A variable air capacitor tunes 13.56 MHz at up to 2.2 kV peak. Twelve of these plates turn on its shaft between thirteen fixed ones. Datum: the shaft's axis.

- Together the twelve must add at least 260 pF, and nearly nothing half a turn later.
- The fixed plates stand 3.2 mm apart, face to face. They cover only one side of the axis, from 2 to 36 mm, 76 wide, with a clearance of 10 mm radius round the shaft.
- Keep at least 1.1 mm of air on each side.
- The shaft's seat is 8 mm in diameter, with a flat 3.2 mm from the axis. All plates must point the same way, a quarter turn from the flat.
- Spacers of 12 mm diameter clamp the plate.
- Rods of 8 mm diameter pass 42.4 mm from the axis.
- 2,400 a year.

Half a turn has to take the plate from full overlap to none, so it is a half disc. With a radius of 35 mm it clears the rods by 3.4 mm.

A thickness of 0.8 mm leaves 1.2 on each side. Each face then overlaps about 1,670 mm², and 24 gaps give 8.85 × 24 × 1.67 / 1.2 = 296 pF.

Round the shaft stands a full hub of 7 mm radius, so the 12 mm spacers clamp all round. It keeps 3 mm from the fixed plates' clearance. The hole is 8.1 mm with a flat 3.25 from the axis, which turns every plate to the same angle if all lie the same face up. A plate put on upside down fits the flat too, but points the opposite way, so the stack is looked over before it is clamped.

Aluminium sheet conducts well and is light. The plates are laser cut, then tumbled, because a burr in a 1.2 mm gap would start an arc.

The model, in CadQuery:

```python
"""Rotor vane."""

import cadquery as cq

PLAY = 0.05
SLIP = 0.1
VANE_T = 0.8
ROTOR_R = 35
HUB_R = 7
SEAT_DIA = 8
SEAT_FLAT = 3.2


def make_rotor_vane():
    seat = (
        cq.Workplane("XY")
        .circle((SEAT_DIA + SLIP) / 2)
        .extrude(VANE_T)
        .cut(
            cq.Workplane("XY")
            .center(0, SEAT_FLAT + PLAY + 1)
            .rect(SEAT_DIA, 2)
            .extrude(VANE_T)
        )
    )
    return (
        cq.Workplane("XY")
        .moveTo(0, -ROTOR_R)
        .threePointArc((ROTOR_R, 0), (0, ROTOR_R))
        .close()
        .extrude(VANE_T)
        .union(cq.Workplane("XY").circle(HUB_R).extrude(VANE_T))
        .cut(seat)
    )


result = make_rotor_vane()
```
